The turning laser head on a drone has a shell in two halves; this is the upper one. Datum: the head's vertical axis and the joint between the halves, y rearward, heights upward.

- The lower half is 23 wide and runs from y -8.5 to 15. Its ears reach x ±15.6 between y 0 and 10.5, with screw holes at x ±13.1, y 2.6 for 1.4 x 6 screws.
- A face plate for the lenses stands across the joint at the front: 19.4 wide, 12.8 high, 2.4 corners. Behind it is a flange 20.4 x 13.6 x 0.9, with its front at y -7.25. The halves must trap it without glue or screws.
- The laser module is 17 wide and rises to height 5.3 between y -3 and 6.5.
- The aircraft's height limit is 19.5 above the joint.
- The head turns at up to 360°/s, so it should be light.
- Dry use, 100,000 a year.

The module needs 5.3 mm of height and half the face plate's flange 6.8, so a shell 8 mm high with 1.1 mm walls clears both, the flange by 0.1 mm. It is an ABS moulding, open at the joint, with flanks leaning 1° for the mould.

The face plate is held by a groove. The front wall has a notch 0.1 mm larger than the plate, so the wider flange stays behind it. Two ribs stand 0.1 mm behind the flange. Closing the halves traps the plate with no fastening of its own.

The ears are only 4.5 mm high, as they carry nothing but the screws. Each head sits in a well 3 mm above the joint, which leaves 3 mm of thread for the lower half. Behind the screws the ears are hollow to save mass.

The roof has a shallow notch for a thumb, 0.8 mm deep. A pad under it keeps the wall at 1.1 mm and still clears the module.

CAD program (build123d, mm):

```python
"""Head top, in the aircraft's coordinates: the head's axis stands at x 0, y -45, and the joint between the halves lies at z 80.5."""

import math
from build123d import *

WALL, SMALL_WALL = 1, 1.1  # of the airframe, and of the camera's and the head's housings
DRAFT = 1
PIN_DRAFT = 0.6  # on bosses and cored holes
GAP = 0.1  # between pieces that are fixed to each other
SMALL_SCREW = 1.4
SMALL_BOSS = 3.2
PILOT = 0.8  # of the screw's diameter
WELL = 4.1  # takes a PH0 driver
PAN_Y = -45
RING_Z = 69.5
STEM_D = 5
SPINDLE_FLAT = 2.1
HEAD_X, HEAD_FRONT, HEAD_BACK, HEAD_Z, HEAD_H, HEAD_R, NECK_D = 11.5, -53.5, -30, 80.5, 8, 3.5, 14
EAR_X, EAR_FRONT, EAR_BACK, EAR_UP, EAR_DOWN, EAR_SCREW = 15.6, -45, -34.5, 4.5, 6.5, (13.1, -42.4)
FACE_W = 19.4
FACE_H = 12.8
FACE_R = 2.4
FLANGE_T = 0.9
LASER_Z, LASER_SCREWS = 77, (6, -35.3)
tan = lambda degrees: math.tan(math.radians(degrees))
pairs = lambda spots: [(s * x, y) for x, y in spots for s in (1, -1)]


def spot(u, v, w, axis):
    """A point of an outline (u, v) that lies at w along the axis."""
    return Vector(*{"Z": (u, v, w), "Y": (u, w, v), "X": (w, u, v)}[axis])


def corners(points):
    """Each corner (u, v, radius) of a closed outline, with the directions that enter and leave it."""
    flat = [Vector(p[0], p[1]) for p in points]
    return [(p, (p - flat[k - 1]).normalized(), (flat[(k + 1) % len(flat)] - p).normalized(), points[k][2] if len(points[k]) > 2 else 0) for k, p in enumerate(flat)]


def outline(points, w=0, axis="Z"):
    """A closed wire through the corners, each rounded by its radius."""
    edges, ends, place = [], [], lambda p: spot(p.X, p.Y, w, axis)
    for p, a, b, r in corners(points):
        half = math.radians(a.get_angle(b)) / 2
        ends.append((p - a * (r * math.tan(half)), p + (b - a).normalized() * (r / math.cos(half) - r) if r else None, p + b * (r * math.tan(half))))
    for (start, middle, end), after in zip(ends, ends[1:] + ends[:1]):
        if middle is not None:
            edges.append(Edge.make_three_point_arc(place(start), place(middle), place(end)))
        if (after[0] - end).length > 1e-6:
            edges.append(Edge.make_line(place(end), place(after[0])))
    return Wire(edges)


def inset(points, by):
    """The outline moved inward, with concentric corners."""
    found = corners(points)
    hand = math.copysign(1, sum(a.cross(b).Z / (1 + a.dot(b)) ** 0.5 for _, a, b, _ in found))
    moved = []
    for p, a, b, r in found:
        q = p + Vector(-a.Y - b.Y, a.X + b.X) * (hand * by / (1 + a.dot(b)))
        moved.append((q.X, q.Y, r and max(r - by * math.copysign(1, hand * a.cross(b).Z), 0.2)))
    return moved


def rect(u0, u1, v0, v1, r=0):
    return [(u0, v0, r), (u1, v0, r), (u1, v1, r), (u0, v1, r)]


def around(u, v, long, wide, r=0):
    return rect(u - long / 2, u + long / 2, v - wide / 2, v + wide / 2, r)


def both(half):
    """An outline that is symmetric about u = 0, from its half."""
    return [*half, *((-p[0], *p[1:]) for p in half[::-1] if p[0])]


def stack(levels, axis="Z"):
    """A solid with straight flanks through (outline, w) levels."""
    return Solid.make_loft([outline(points, w, axis) for points, w in levels], ruled=True)


def rounded(solid, w, r, axis="Z"):
    """The solid with the edges of its end at w rounded."""
    return solid.fillet(r, [e for e in solid.edges() if all(abs(getattr(e @ t, axis) - w) < 1e-4 for t in (0, 0.5, 1))])


def prism(points, w0, w1, axis="Z", draft=DRAFT, edge=0):
    """The outline at w0, drawn to w1 with draft; edge rounds its far end."""
    if draft:
        solid = stack([(points, w0), (inset(points, abs(w1 - w0) * tan(draft)), w1)], axis)
    else:
        solid = Solid.extrude(Face(outline(points, w0, axis)), spot(0, 0, w1 - w0, axis))
    return rounded(solid, w1, edge, axis) if edge else solid


def turned(profile, at=(0, 0), axis="Z"):
    """The profile (radius, w) revolved about the axis through at."""
    section = Face(outline(profile, 0, "Y"))
    return Plane(spot(*at, 0, axis), z_dir=spot(0, 0, 1, axis)).location * Solid.revolve(section, 360, Axis.Z)


def post(at, d, w0, w1, axis="Z", draft=PIN_DRAFT, lead=0):
    """A round boss or core pin of diameter d at w0, drafted toward w1; lead chamfers its far end."""
    r, way = d / 2 - abs(w1 - w0) * tan(draft), math.copysign(1, w1 - w0)
    end = [(r, w1 - way * lead), (r - lead, w1)] if lead else [(r, w1)]
    return turned([(0, w0), (d / 2, w0), *end, (0, w1)], at, axis)


def pilot(at, screw, w0, deep, axis="Z"):
    """The cored hole for a thread-forming screw, with its lead-in; deep is signed."""
    r, way = PILOT * screw / 2, math.copysign(1, deep)
    return turned([(0, w0 - way * 0.1), (r + 0.25, w0 - way * 0.1), (r, w0 + way * 0.3), (r - abs(deep) * tan(PIN_DRAFT), w0 + deep), (0, w0 + deep)], at, axis)


def well(at, screw, mouth, seat, end, axis="Z", d=WELL):
    """A screw's counterbore from its mouth to the head's seat, and its free hole on to the end."""
    r, free = d / 2, screw / 2 + 0.15
    return turned([(0, mouth), (r + abs(seat - mouth) * tan(PIN_DRAFT), mouth), (r, seat), (free, seat), (free, end), (0, end)], at, axis)


def boss(at, d, root, end, axis="Z", lead=0):
    """A drafted boss that is d across at its free end."""
    return post(at, d + 2 * abs(end - root) * tan(PIN_DRAFT), root, end, axis, lead=lead)


def block(x0, x1, y0, y1, z0, z1):
    return prism(rect(x0, x1, y0, y1), z0, z1, draft=0)


def sides(*solids):
    """Features of the left side, and their twins on the right."""
    return [twin for solid in solids for twin in (solid, solid.mirror(Plane.YZ))]


def common(solid, *others):
    for other in others:
        solid = max(solid.intersect(other).solids(), key=lambda s: s.volume)
    return solid


def join(*solids):
    add(list(solids))


def cut(*solids):
    add(list(solids), mode=Mode.SUBTRACT)


NECK_Z, SPINDLE_TOP = RING_Z + 0.2, HEAD_Z - HEAD_H + SMALL_WALL


def flatted(d, flat, z0, z1, at=(0, 0), lead=0):
    """A round with a flat toward +x, that far from its axis."""
    return common(post(at, d, z0, z1, draft=0, lead=lead), block(at[0] - d, at[0] + flat, at[1] - d, at[1] + d, min(z0, z1) - 1, max(z0, z1) + 1))


def head_half(way, wall=0):
    """The head's upper (1) or lower (-1) shell; with a wall, its room."""
    z, lean = HEAD_Z + way * (HEAD_H - wall), (HEAD_H - wall) * tan(DRAFT)
    front = both([(HEAD_X - wall, HEAD_Z), (HEAD_X - wall - lean, z, HEAD_R - wall)])
    side = [(HEAD_FRONT + wall, HEAD_Z), (HEAD_FRONT + wall + lean, z, max(1 - wall, 0.2)), (HEAD_BACK - wall - lean, z, 3 - wall), (HEAD_BACK - wall, HEAD_Z)]
    plan = [(x, y, r) for x, y, r in both([(HEAD_X - wall + 0.1, HEAD_FRONT + wall - 0.1, max(1.4 - wall, 0.4)), (HEAD_X - wall + 0.1, HEAD_BACK - wall + 0.1, 3 - wall)])]
    return common(prism(front, HEAD_FRONT - 1, HEAD_BACK + 1, "Y", 0), prism(side, -20, 20, "X", 0), prism(plan, HEAD_Z, z + way))


def face_notch(way, gap=GAP):
    w, h = FACE_W / 2 + gap, FACE_H / 2 + gap
    return prism(both([(w + 0.06, HEAD_Z), (w, HEAD_Z + way * h, FACE_R + gap)]), HEAD_FRONT - 1, HEAD_FRONT + WALL + 0.3, "Y", 0)


FLANGE_Y = HEAD_FRONT + SMALL_WALL + 0.15  # the face's flange lies behind the front wall


def face_ribs(way):
    """They stand behind the face's flange, and make a groove with the front wall."""
    y = FLANGE_Y + FLANGE_T + GAP
    return sides(common(prism(rect(FACE_W / 2 - 0.6, HEAD_X, y, y + SMALL_WALL), HEAD_Z, HEAD_Z + way * HEAD_H, draft=-0.5), head_half(way, SMALL_WALL / 2)))


way = 1

high = EAR_UP if way > 0 else EAR_DOWN
with BuildPart() as shell:
    join(head_half(way), *sides(prism(rect(HEAD_X - 2, EAR_X, EAR_FRONT, EAR_BACK, 1.8), HEAD_Z, HEAD_Z + way * high, edge=0.8)))
    if way > 0:
        crown = HEAD_Z + HEAD_H
        cut(head_half(way, SMALL_WALL).cut(prism(around(0, -41.5, 12.4, 6.4, 3), crown, crown - SMALL_WALL - 0.8)))
        cut(prism(around(0, -41.5, 10.4, 4.4, 2.2), crown, crown - 0.8, draft=25))  # the thumb notch
        cut(*(well(at, SMALL_SCREW, crown, HEAD_Z + high - 1.5, HEAD_Z, d=3.1) for at in pairs([EAR_SCREW])))
    else:
        cut(head_half(way, SMALL_WALL))
        join(post((0, PAN_Y), NECK_D, SPINDLE_TOP - 0.3, NECK_Z, draft=2, lead=0.4))
        join(*(boss(at, SMALL_BOSS, SPINDLE_TOP - 0.2, LASER_Z) for at in pairs([LASER_SCREWS])))
        cut(turned([(STEM_D / 2 + 1.3, SPINDLE_TOP), (NECK_D / 2 - 1.3, SPINDLE_TOP), (NECK_D / 2 - 1.4, NECK_Z + SMALL_WALL), (STEM_D / 2 + 1.4, NECK_Z + SMALL_WALL)], (0, PAN_Y)))
        cut(flatted(STEM_D, SPINDLE_FLAT, NECK_Z, SPINDLE_TOP, (0, PAN_Y)))
        cut(*(pilot(at, SMALL_SCREW, HEAD_Z, -4) for at in pairs([EAR_SCREW])), *(pilot(at, SMALL_SCREW, LASER_Z, -3.7) for at in pairs([LASER_SCREWS])))
    join(*face_ribs(way))
    cut(face_notch(way), *sides(prism(rect(HEAD_X + 0.2, EAR_X - SMALL_WALL, EAR_SCREW[1] + 2.7, EAR_BACK - SMALL_WALL, 0.6), HEAD_Z, HEAD_Z + way * (high - SMALL_WALL))))

result = shell.part
```
